One piece must join camera, two lamps, servo and pivot bearing into a tilting unit. Origin: the tilt axis in the middle plane; x left, u backward, w up.

- Camera housing: flat underside at w 14, M3 threads at x 0, u −22 and 2
- Lamp clips: M3 at x ±10.5, u −44, also on w 14; they shed 1.5 W each
- Servo: 40 × 20 case from u −30 to 10, ears against x −10, M3 holes at u −34 and 14, w ±5
- Bearing: 8 × 3, flange outside; its pin spans x 18.5 to 21.7
- Lead guide: M3 at (−1, 14), from below
- The camera's lead, 2.2 thick, comes down at (13.4, 12.2)

The unit weighs 0.25 kg, tilts 20° down to 75° up, and must clear a floor 26 below the axis. The servo stalls at 1 N m. We need 100 a year.

The neighbours need one level wall and two upright ones. That is a plate with a fork bent down on the right and a tab on the left, from 2 mm 5052-H32. Aluminium also spreads the lamps' heat.

The blank is laser cut and bent twice. The bearing seat and the servo's holes are then made in one jig, so a misplaced bend doesn't put the bearing out of line with the servo. The seat is 7.99 for a light press.

The fork's gap leaves 0.3 at each end of the servo's case. It runs 1 mm past the bend, so the two legs fold without tearing.

Looking fully up, the rear leg comes lowest. Its R8 corner keeps it 4.7 above the floor. Looking down, the front leg passes at 2.7.

The plate's rear left corner is cut away from x 10.5 and u 9, where the camera's lead comes down. A 32 wide nose carries the lamp clips.

The part in FreeCAD (millimetres):

```python
"""Cradle. A plate for camera and lamps, with a fork for the servo and a tab for the pivot bearing bent down from it."""

import FreeCAD as App
import Part
from FreeCAD import Vector

SIDES = (1, -1)
CLEAR = {3: 3.4, 4: 4.5, 6: 6.6}  # clearance holes
BEARING_GRIP = 0.01
SHEET = 2
BRACKET_W = 54
PLATE_W, PLATE_FRONT, PLATE_REAR, NOSE_HALF = 12, -49, 21, 16
FORK_X, FORK_FRONT, TAB_X, TAB_FRONT, TAB_BOTTOM = -10, -38, 20.5, -30, -11
TAB_REAR, TAB_ROUND, FORK_ROUND, CORNER_X = 9, 5, 8, 10.5
GUIDE_SCREW = (-1, 14)
CAMERA_SCREW_US = (-22, 2)
SERVO_FRONT = -30
SERVO_REAR = 10
SERVO_PLAY = 0.3
SERVO_EARS, SERVO_HOLE_GAP = (SERVO_FRONT - 4, SERVO_REAR + 4), 10  # holes 48 x 10
SERVO_HOLES = [(u, s * SERVO_HOLE_GAP / 2) for u in SERVO_EARS for s in SIDES]
PIVOT_BEARING = (4, 8, 3)
CLIP_X = 10.5
CLIP_U = -44
CAM_BOTTOM = PLATE_W + SHEET
FORK_ROOT = FORK_X + 2 * SHEET + 1  # where the cuts beside the fork's legs end
CRADLE_HOLES = [*((s * CLIP_X, CLIP_U) for s in SIDES), *((0, u) for u in CAMERA_SCREW_US)]


def rounded_block(x0, x1, top, radius):
    """A block along y, as long as the bent sheet, with its two long top edges rounded."""
    block = Part.makeBox(x1 - x0, PLATE_REAR - FORK_FRONT, top - TAB_BOTTOM, Vector(x0, FORK_FRONT, TAB_BOTTOM))
    middle = (PLATE_REAR + FORK_FRONT) / 2
    edges = [e for e in block.Edges if abs(e.CenterOfMass.z - top) < 0.01 and abs(e.CenterOfMass.y - middle) < 0.01]
    return block.makeFillet(radius, edges)


high = CAM_BOTTOM - TAB_BOTTOM
cradle = rounded_block(FORK_X, TAB_X, CAM_BOTTOM, 2 * SHEET)
cradle = cradle.cut(rounded_block(FORK_X + SHEET, TAB_X - SHEET, PLATE_W, SHEET))

servo_gap = Part.makeBox(BRACKET_W, SERVO_REAR - SERVO_FRONT + 2 * SERVO_PLAY, 2 * high,
                         Vector(FORK_ROOT - BRACKET_W, SERVO_FRONT - SERVO_PLAY, -high))
front_gap = Part.makeBox(BRACKET_W, BRACKET_W, 2 * high, Vector(NOSE_HALF, TAB_FRONT - BRACKET_W, -high))
rear_gap = Part.makeBox(BRACKET_W, BRACKET_W, 2 * high, Vector(CORNER_X, TAB_REAR, -high))
rear_gap = rear_gap.makeFillet(SHEET, [e for e in rear_gap.Edges
                                       if abs(e.CenterOfMass.x - CORNER_X) < 0.01 and abs(e.CenterOfMass.y - TAB_REAR) < 0.01])
for gap in (servo_gap, front_gap, rear_gap):
    cradle = cradle.cut(gap)

for rear, radius in ((PLATE_REAR, FORK_ROUND), (TAB_REAR, TAB_ROUND)):
    edges = [e for e in cradle.Edges
             if abs(e.CenterOfMass.y - rear) < 0.01 and abs(e.CenterOfMass.z - TAB_BOTTOM) < 0.01]
    cradle = cradle.makeFillet(radius, edges)

points = [(-NOSE_HALF, PLATE_FRONT), (NOSE_HALF, PLATE_FRONT), (NOSE_HALF, FORK_FRONT), (FORK_ROOT, FORK_FRONT),
          (FORK_ROOT, FORK_FRONT - SHEET), (-NOSE_HALF, FORK_FRONT - SHEET)]
outline = Part.makePolygon([Vector(x, y, PLATE_W) for x, y in points + points[:1]])
nose = Part.Face(outline).extrude(Vector(0, 0, SHEET))
nose = nose.makeFillet(SHEET, [e for e in nose.Edges
                               if abs(e.CenterOfMass.y - PLATE_FRONT) < 0.01 and abs(abs(e.CenterOfMass.x) - NOSE_HALF) < 0.01])
cradle = cradle.fuse(nose).removeSplitter()

for x, u in (*CRADLE_HOLES, GUIDE_SCREW):
    cradle = cradle.cut(Part.makeCylinder(CLEAR[3] / 2, SHEET, Vector(x, u, PLATE_W)))
for u, z in SERVO_HOLES:
    cradle = cradle.cut(Part.makeCylinder(CLEAR[3] / 2, -FORK_X, Vector(FORK_X, u, z), Vector(1, 0, 0)))
# bearing seat
cradle = cradle.cut(Part.makeCylinder((PIVOT_BEARING[1] - BEARING_GRIP) / 2, TAB_X, Vector(0, 0, 0), Vector(1, 0, 0)))

result = cradle
Part.show(result)
```
